This is the moving half of a robot's breakaway joint. Zero is its foot on the tool plate; plus is toward the robot.

- Plate: 70 mm pilot recess, 2 mm deep; four M10 screws on 50 mm (0°, then every 90°) reaching +11; two 10 mm dowels on 50 mm (45°, 225°) reaching +10.
- Seat: floor at +20 with an 80 mm bore, in a 128 mm cup. The part must rock on it at a 61 mm radius.
- Five studs with 8.02 × 6.5 mm shanks press in from below on 104 mm, at 90°, 130°, 220°, 290° and 345°.
- A piston pushes with 7,080 N, and 19.7 kN in a head-on crash, through a 23.96 mm ball centred at +18. Its underside is at +32. Its boss reaches +22, 44 mm wide there and widening at 45°.

It tilts 4° and twists out at 450 Nm. A rubber wiper rubs on the neck. We need 300 a year.

The land needs a hard skin, and the M10 threads need toughness. 42CrMo4 gives both: I turn and mill it soft, induction harden only the head and its fillet, then grind. The stud holes are jig ground in one set-up, since their positions set the play.

The head is 8.5 mm thick. Rocking puts all 7,080 N on one edge, 21 mm outside the neck's fillet: the load spreads at 45° to a 42 mm width there, so 6 × 7,080 × 21/(42 × 8.2²) = 316 MPa. The hardened fillet yields only above 1,000 MPa. The land's edge is rounded to 20 mm so that it doesn't dent the seat. A narrow band on the rim, 127.8 mm across, passes side loads to the cup.

Outside a 72 mm crown the top slopes at 4°, which keeps it off the piston in a tilt. A hollow 47 mm wide takes the boss. The tapping holes end at 17.5 mm, just short of its floor at 19.

CAD program (FreeCAD, mm):

```python
"""Stem. Neck and head in one piece. Origin: the middle of its foot."""

from math import cos, radians, sin, sqrt, tan
import FreeCAD as App
import Part
from FreeCAD import Vector

TILT = 4
EDGE = 0.4
LEAD_IN = 1
PILOT_PLAY = 0.2  # comes off each pilot: it only leads two pieces together, and their dowels place them
SLOT_TRAVEL, SLOT_PLAY = 1, 0.03  # of each pair of dowels, one meets a round hole and the other a radial slot
DRILL_POINT = 140
PITCH = {3: 0.5, 5: 0.8, 6: 1, 8: 1.25, 10: 1.5}
PIN_D = 10
PIN_ANGLES = (45, 225)
HUB_CIRCLE = 50
PLATE_SCREW = 10
PLATE_SCREW_ANGLES = range(0, 360, 90)
PLATE_DOWEL_L = 20
NECK_D, NECK_L, NECK_R = 70, 20, 5
HEAD_T, CROWN_D = 8.5, 72  # outside its flat crown the head slopes at the angle of tilt
GUIDE_PLAY, GUIDE_H, GUIDE_STEP = 0.2, 1.5, 0.6  # a narrow band on the rim passes side loads to the cup and spares the piston
LAND_D = 122  # the head rocks on this edge: 7080 N x 61 mm = 432 Nm
LAND_R, LAND_RELIEF = 20, 6  # the edge is rounded, so that it doesn't dent the cup
HOLLOW_D, HOLLOW_DEPTH, HOLLOW_R = 47, 9.5, 2  # it opens from this floor at 45 degrees
PIVOT_D, PIVOT_DROP = 24, 2  # its centre lies just under the land, so that the edge rocks almost without sliding
GREASE_D, GREASE_FLOOR = 12, 5
STEM_TAP, STEM_DRILL, STEM_SINK = 13.5, 16, 1.2  # the deep countersink adds to the grip
STUD_CIRCLE = 104
STUD_ANGLES = (90, 130, 220, 290, 345)  # no two gaps are alike: away from home the other studs carry the head level over a wrong seat
SHANK_D = 8
CUP_D = 128
DOWEL_ROOM = 2  # drilled past each dowel
STEM_DOWEL_DEPTH = PLATE_DOWEL_L / 2 + DOWEL_ROOM
HEAD_D = CUP_D - GUIDE_PLAY


def polar(r, angle, z=0):
    return Vector(r * cos(radians(angle)), r * sin(radians(angle)), z)


def from_below(tool, diameter, angles, z=0):
    """Copies of a tool on a circle, turned to cut upward from z, with their x pointing outward."""
    copies = []
    for a in angles:
        turn = App.Rotation(Vector(0, 0, 1), a) * App.Rotation(Vector(1, 0, 0), 180)
        copies.append(tool.transformed(App.Placement(polar(diameter / 2, a, z), turn).toMatrix()))
    return copies


def point_length(d, angle=DRILL_POINT):
    return d / 2 / tan(radians(angle / 2))


def outline(*corners):
    """A face in XZ through corners (u, v), or (u, v, "chamfer" or "fillet", size).

    (u, v, "arc") is a point on an arc between its two neighbours.
    """
    points = [Vector(c[0], 0, c[1]) for c in corners]
    pieces = []
    for i, corner in enumerate(corners):
        p, before, after = points[i], points[i - 1], points[(i + 1) % len(points)]
        if len(corner) == 2:
            pieces.append((p, p, None))
        elif corner[2] == "arc":
            pieces.append((before, after, Part.Arc(before, p, after)))
        else:
            finish, size = corner[2:]
            back, ahead = (before - p).normalize(), (after - p).normalize()
            half = back.getAngle(ahead) / 2
            reach = size if finish == "chamfer" else size / tan(half)
            start, end = p + back * reach, p + ahead * reach
            if finish == "chamfer":
                curve = Part.LineSegment(start, end)
            else:
                middle = p + (back + ahead).normalize() * (size / sin(half) - size)
                curve = Part.Arc(start, middle, end)
            pieces.append((start, end, curve))
    edges = []
    last = pieces[-1][1]
    for start, end, curve in pieces:
        if (start - last).Length > 1e-6:
            edges.append(Part.LineSegment(last, start).toShape())
        if curve:
            edges.append(curve.toShape())
        last = end
    return Part.Face(Part.Wire(edges))


def hole(d, depth, core=None, core_depth=None, mouth=EDGE, point=DRILL_POINT):
    """A drilled hole down from z = 0 with a countersunk mouth; a tapped or counterbored one goes on at its core's size."""
    core, core_depth = core or d, core_depth or depth
    step = [(core / 2, -depth), (core / 2, -core_depth)] if core < d else []
    profile = outline((0, 0), (d / 2 + mouth, 0), (d / 2, -mouth), (d / 2, -depth), *step, (0, -core_depth - point_length(core, point)))
    return profile.revolve(Vector(0, 0, 0), Vector(0, 0, 1), 360)


def tapped(d, depth, drilled, mouth=EDGE):
    return hole(d, depth, d - PITCH[d], drilled, mouth)


def dowel_slot(d, depth):
    """A slot along x, down from z = 0: its flanks hold a dowel, and its length takes up the pair's distance."""
    r, x = (d + SLOT_PLAY) / 2, SLOT_TRAVEL / 2
    wire = Part.Wire([
        Part.LineSegment(Vector(-x, -r, 0), Vector(x, -r, 0)).toShape(),
        Part.Arc(Vector(x, -r, 0), Vector(x + r, 0, 0), Vector(x, r, 0)).toShape(),
        Part.LineSegment(Vector(x, r, 0), Vector(-x, r, 0)).toShape(),
        Part.Arc(Vector(-x, r, 0), Vector(-x - r, 0, 0), Vector(-x, -r, 0)).toShape(),
    ])
    return Part.Face(wire).extrude(Vector(0, 0, -depth))


def stem_section():
    neck, land, top = (NECK_D - PILOT_PLAY) / 2, NECK_L, NECK_L + HEAD_T
    floor, pivot, socket = top - HOLLOW_DEPTH, NECK_L - PIVOT_DROP, PIVOT_D / 2
    knee, band, rim = LAND_D / 2 + LAND_R * tan(radians(LAND_RELIEF / 2)), HEAD_D / 2, HEAD_D / 2 - GUIDE_STEP
    return outline(
        (0, 0), (neck, 0, "chamfer", EDGE), (neck, land, "fillet", NECK_R), (knee, land, "fillet", LAND_R),
        (band, land + (band - knee) * tan(radians(LAND_RELIEF)), "chamfer", EDGE), (band, land + GUIDE_H), (rim, NECK_L + GUIDE_H + GUIDE_STEP),
        (rim, top - (rim - CROWN_D / 2) * tan(radians(TILT)), "chamfer", EDGE), (CROWN_D / 2, top), (HOLLOW_D / 2 + HOLLOW_DEPTH, top),
        (HOLLOW_D / 2, floor, "fillet", HOLLOW_R), (socket, floor, "chamfer", EDGE), (socket, pivot),
        (socket * cos(radians(30)), pivot - socket * sin(radians(30)), "arc"),
        (GREASE_D / 2, pivot - sqrt(socket**2 - (GREASE_D / 2)**2)),
        (GREASE_D / 2, GREASE_FLOOR + point_length(GREASE_D)), (0, GREASE_FLOOR))


part = stem_section().revolve(Vector(0, 0, 0), Vector(0, 0, 1), 360)
hole_angle, slot_angle = PIN_ANGLES
tools = from_below(tapped(PLATE_SCREW, STEM_TAP, STEM_DRILL, STEM_SINK), HUB_CIRCLE, PLATE_SCREW_ANGLES)
tools += from_below(hole(PIN_D, STEM_DOWEL_DEPTH), HUB_CIRCLE, [hole_angle])
tools += from_below(dowel_slot(PIN_D, STEM_DOWEL_DEPTH), HUB_CIRCLE, [slot_angle])
tools += from_below(hole(SHANK_D, HEAD_T, mouth=LEAD_IN), STUD_CIRCLE, STUD_ANGLES, NECK_L)
for tool in tools:
    part = part.cut(tool)

# the mouth of the slot
at_slot = polar(HUB_CIRCLE / 2, slot_angle)
mouth_edges = [e for e in part.Edges if abs(e.CenterOfMass.z) < 0.01 and (e.CenterOfMass - at_slot).Length < PIN_D]
part = part.makeChamfer(EDGE, mouth_edges)

result = part
Part.show(result)
```
